- The heating element of a 660 V crane braking resistor; twenty work in series.
- About 1.2 ohm cold, with both connections at the same end (-x), one on either side of the centreline.
- Datum: centre of the four supports, which are sleeves 15 mm in diameter at x ±129, y ±83. Ceramic rings 29 mm across clamp the element there from both sides with 1.9 kN.
- Two pegs 15.5 mm across pass through at x = -65 and 25, y = 0. Blocks 30 mm (x) by 32 mm (y) around them clamp it from both sides.
- The crane's frame lies at y = -120 and needs 15 mm of air.
- 280 W continuous by natural draught, at most 400 K above the air; 660 W for 10 s when hot.
- 60,000 a year.

To reach 1.2 ohm in one flat piece, the current needs a long, thin path. I stamp it from 1 mm stainless 304, which stands the heat uncoated.

- The sheet is 290 x 198 mm, so its edge stays 21 mm from the frame.
- A 16 mm gap, open at the connection end, makes a U and lets the pegs through.
- In each leg 37 slits, cut alternately from the edge and from the gap, leave 36 strips 3.8 mm wide. Path: 72 x 87 mm = 6.3 m; 0.72 x 6.3 / 3.8 = 1.2 ohm.
- Both faces and edges give about 600 cm², so 280 W is 0.46 W/cm².
- Slits are 1.2 mm wide with round ends, which a progressive die can punch in 1 mm sheet.
- Turns are 4 mm wide, and the clamping blocks reach over the inner ones.
- Holes of 16 mm leave 0.5 mm around the sleeves for growth. The corner radius is centred on them, leaving an even 8 mm of metal.

The part in FreeCAD (millimetres):

```python
"""Grid. A U, open toward the terminals; slits from either side in turn make each leg a meander."""

import FreeCAD as App
import Part
from FreeCAD import Vector

ROD_X, ROD_Y = 258, 166
GRID_L, GRID_W, GRID_R = 290, 198, 16
GRID_T = 1  # 1.2 ohm a grid when cold
GRID_HOLE = 16  # leaves the hot grid room to grow
SLITS, SLIT_PITCH, SLIT_W, TURN_W = 37, 5, 1.2, 4
GAP, GAP_END, GAP_R = 16, 100, 4  # parts the two legs
RODS = [(x * ROD_X / 2, y * ROD_Y / 2) for y in (-1, 1) for x in (-1, 1)]
SLIT_X = [(i - SLITS // 2) * SLIT_PITCH for i in range(SLITS)]


def rounded_plate(x, y, length, width, radius):
    """Plate centred on x, y, with its upright edges rounded."""
    box = Part.makeBox(length, width, GRID_T, Vector(x - length / 2, y - width / 2, 0))
    return box.makeFillet(radius, [e for e in box.Edges if e.BoundBox.ZLength > GRID_T / 2])


def slit(x, y, length):
    """Round-ended slit along Y, centred on x, y."""
    r = SLIT_W / 2
    h = length / 2 - r
    a, b = Vector(x + r, y + h, 0), Vector(x - r, y + h, 0)
    c, d = Vector(x - r, y - h, 0), Vector(x + r, y - h, 0)
    wire = Part.Wire([
        Part.Arc(a, Vector(x, y + h + r, 0), b).toShape(),
        Part.LineSegment(b, c).toShape(),
        Part.Arc(c, Vector(x, y - h - r, 0), d).toShape(),
        Part.LineSegment(d, a).toShape(),
    ])
    return Part.Face(wire).extrude(Vector(0, 0, GRID_T))


grid = rounded_plate(0, 0, GRID_L, GRID_W, GRID_R)
cuts = [Part.makeCylinder(GRID_HOLE / 2, GRID_T, Vector(x, y, 0)) for x, y in RODS]
cuts.append(rounded_plate(GAP_END - GRID_L / 2, 0, GRID_L, GAP, GAP_R))
cuts += [slit(x, 0, GRID_W - 2 * TURN_W) for x in SLIT_X[1::2]]  # from the gap
cuts += [slit(x, y * GRID_W / 2, GRID_W - GAP - 2 * TURN_W) for x in SLIT_X[::2] for y in (-1, 1)]  # from the edges

result = grid.cut(cuts)
Part.show(result)
```
